Background: the grip of a workshop tool cart, pushed and steered with one or two hands, and sometimes used to lift the cart's end.

Requirements:
- It lies level across the cart on two steel arms, whose centres are 337.4 mm apart. Each arm is 25 mm wide and 6 mm thick, and its square end meets the bar from the cart's side, rising at 21°. The joint is permanent.
- It must carry 500 N up or down at mid-length without lasting bend.
- A gloved hand closes round it: 20 to 30 mm across.
- Overall length, with its ends closed, at most 430 mm.
- No sharp or open ends; bought closures are acceptable.
- Oily hands and damp air.
- 20,000 a year.

Round steel tube suits the hand and needs almost no work: S235 welded tube, 25 mm across with a 2 mm wall, sawn square to 380 mm. The volume calls for no special tooling.

With 500 N in the middle of a 337.4 mm span, the moment is 500 × 337.4 / 4 = 42,200 N·mm. The tube's modulus is π (25⁴ − 21⁴) / (32 × 25) = 770 mm³, so the stress is 55 MPa, far below the 235 MPa yield. The wall is thicker than bending asks; it gives the weld to the 6 mm arms more metal to hold.

The arms span 362.4 mm over their outer edges, so the tube stands 8.8 mm proud of each and the joint keeps clear of the sawn ends. The plain 21 mm bore takes stock push-in plugs. They go in after the bar and arms have been welded and powder coated, since the oven would melt them.

The model, in OpenSCAD:

```openscad
// Handle bar.

$fn = 96;

bar_d = 25;
bar_l = 380;
bar_wall = 2;

eps = 0.01;

module handle_bar() {
    rotate([90, 0, 0])
        difference() {
            cylinder(d = bar_d, h = bar_l, center = true);
            cylinder(d = bar_d - 2 * bar_wall, h = bar_l + 2 * eps, center = true);
        }
}

handle_bar();
```
